- A touch display sits in the front of a refrigerator door. Behind it, a housing has to support the circuit board and keep the door's liquid foam away from it.
- Datum: centre of a 90 × 90 mm window in the door's 0.6 mm steel skin, and the skin's rear face. The housing is stuck to that face before foaming.
- The board, 80 × 80 × 1.6 mm, goes in from the front later. Its front is flush with the skin's, so its rear lies 1 mm behind the datum. Components and plugs behind it are given 10 mm.
- From 1 mm above the centre upward, a hollow plastic cap keeps foam out, and the cables arrive there. Its lower wall leaves a notch 102 mm wide and 13.2 mm deep. Below is foam.
- Fingers press on the display's keys.
- 12,000 a year.

Foam reaches only the lower half, so the housing is a tray that is closed there and open to the cables above. It is moulded in ABS, with 2 mm walls and 1° of draft.

- **Flange.** 100 × 100 × 1.5 mm, it laps the skin by 5 mm all round the window. That is the bonding face and the barrier to the foam.
- **Depth.** 13 mm passes the cap's 13.2 mm notch. Less the 2 mm rear wall, it leaves 10 mm behind the board.
- **Ledge under the notch.** Behind the flange the shell is only 94 mm wide in the 102 mm notch. Alone, it would leave a gap about 4 mm wide and 11 mm deep on each side, and foam could run through it into the cap and on through the cable opening to the board. So a 2 mm ledge crosses the housing just below the cap's lower wall. It reaches 54 mm from the centre line on each side and 16 mm back from the skin, and laps the notch's edges from below by about 3 mm. If it were only as deep as the shell, it would end 0.2 mm short of the notch's end and lap nothing there. Its top is 0.8 mm above the centre, which leaves a slit of 0.2 mm under the cap at the skin and, with the draft, 0.5 mm at the rear. Foam sets in so fine a slit.
- **Posts.** Seven posts end 1 mm behind the skin's rear face and hold the board flush with the skin's front. Six stand along the left and right edges and one at the lower edge, so a pressed key does not push the board in.
- **Cable opening.** 66 × 27 mm, it starts 14 mm above the centre, inside the foam-free cap. It takes the place of a post at the upper edge.
- **Corners.** Inside edges are rounded to 1 mm and the outer rear edges to 3 mm, which keeps the wall even round the bend.

CAD program (CadQuery, mm):

```python
"""Display housing. The origin is the datum; Z points back into the door, and Y points down."""

import cadquery as cq

SHEET = 0.6
WALL = 2
INNER_R = 0.5 * WALL
OUTER_R = 1.5 * WALL
DISPLAY = 100
DISPLAY_WINDOW = 90
PCB = 1.6
DISPLAY_DEPTH = 13


def oblong(w, h, r, grow=0):
    """A centred rectangle with rounded corners, grown outwards on all sides."""
    return cq.Sketch().rect(w + 2 * grow, h + 2 * grow).vertices().fillet(r + grow)


flange = cq.Workplane("XY").placeSketch(oblong(DISPLAY, DISPLAY, 2)).extrude(1.5)

shell = (
    cq.Workplane("XY")
    .placeSketch(oblong(DISPLAY_WINDOW, DISPLAY_WINDOW, 1.5, WALL))
    .extrude(DISPLAY_DEPTH, taper=1)
    .faces(">Z")
    .edges()
    .fillet(OUTER_R)
)

# The corner where the shell rises from the flange
body = (
    flange.union(shell)
    .edges(cq.selectors.BoxSelector((-48, -48, 1.4), (48, 48, 1.6), boundingbox=True))
    .fillet(INNER_R)
)

# Lies just below the cap's lower wall and laps the edges of its notch, against the foam
ledge = (
    cq.Workplane("XY", origin=(0, WALL / 2 - 0.8, 0))
    .rect(108, WALL)
    .extrude(DISPLAY_DEPTH + 3, taper=1)
)

cavity = (
    cq.Workplane("XY")
    .placeSketch(oblong(DISPLAY_WINDOW, DISPLAY_WINDOW, 1.5))
    .extrude(DISPLAY_DEPTH - WALL, taper=1)
    .faces(">Z")
    .edges()
    .fillet(INNER_R)
)

window = (
    cq.Workplane("XY", origin=(0, -27.5, 0))
    .placeSketch(oblong(66, 27, 2))
    .extrude(DISPLAY_DEPTH)
)

# Posts hang from the ceiling and narrow towards the open side
posts = (
    cq.Workplane(cq.Plane((0, 0, DISPLAY_DEPTH - WALL), (-1, 0, 0), (0, 0, -1)))
    .pushPoints([(37, -37), (37, 0), (37, 37), (-37, 37), (-37, 0), (-37, -37), (0, 37)])
    .circle(3.4 / 2)
    .extrude(DISPLAY_DEPTH - WALL - (PCB - SHEET), taper=1)
)

result = body.union(ledge).cut(cavity).cut(window).union(posts)
```
